A small mower's nose rides on two caster wheels, and each turns on one of these: 40,000 a year, in wet grass and soil. From the wheel's middle, the fork's legs run from 22.3 to 25.3 mm on either side, with 6.1 mm holes. The wheel has two acetal plain bushes, 6 mm long, whose outer ends lie 22 mm from the middle; their 6 mm bores close to about 5.97 mm when they are pressed in. The load is 22 N when one caster carries the whole nose, and three times that over a kerb. It goes in from one side and must be removable.

The bushes sit close to the fork's legs, so the pin hardly bends. At 66 N each side carries 33 N on a lever of about 5 mm, or 165 N mm. On a 5.9 mm shank that is 8 MPa. Strength doesn't set the size; the bushes do.

Wet soil calls for stainless steel 304. At 40,000 a year a headed pin beats a turned one, as the head costs no chips. Headed shanks scatter a little and the bushes have closed up, so I take 5.9 mm, which keeps the wheel free.

The head is 10 mm across and 2 mm thick, too wide for the fork's hole. A rolled groove, 5 mm in diameter, starts 51.2 mm from under the head and takes a standard E-clip. That leaves 0.6 mm of end play over the fork's 50.6 mm.

The model, in build123d:

```python
"""Caster axle."""

from build123d import *

FORK_GAP = 22.3
FORK_T = 3
CASTER_AXLE_D = 6
AXLE_PLAY = 0.1
FORK_Y = FORK_GAP + FORK_T
AXLE_GROOVE = 2 * FORK_Y + 0.6  # from under the head


def headed(head_d, head_t, d, length, groove=None):
    """Half section of a headed pin, from under its head; groove: (from, to, diameter) for a DIN 6799 clip."""
    cut = [(d / 2, groove[0]), (groove[2] / 2, groove[0]), (groove[2] / 2, groove[1]), (d / 2, groove[1])] if groove else []
    return [(0, -head_t), (head_d / 2 - 0.4, -head_t), (head_d / 2, 0.4 - head_t), (head_d / 2, 0), (d / 2, 0), *cut, (d / 2, length - 0.5), (d / 2 - 0.5, length), (0, length)]


AXLE_PIN = (10, 2, CASTER_AXLE_D - AXLE_PLAY, AXLE_GROOVE + 3, (AXLE_GROOVE, AXLE_GROOVE + 0.75, 5))
section = headed(*AXLE_PIN)

with BuildPart() as part:
    with BuildSketch(Plane.XZ):
        Polygon(*section, align=None)
    revolve(axis=Axis.Z)

result = part.part
```
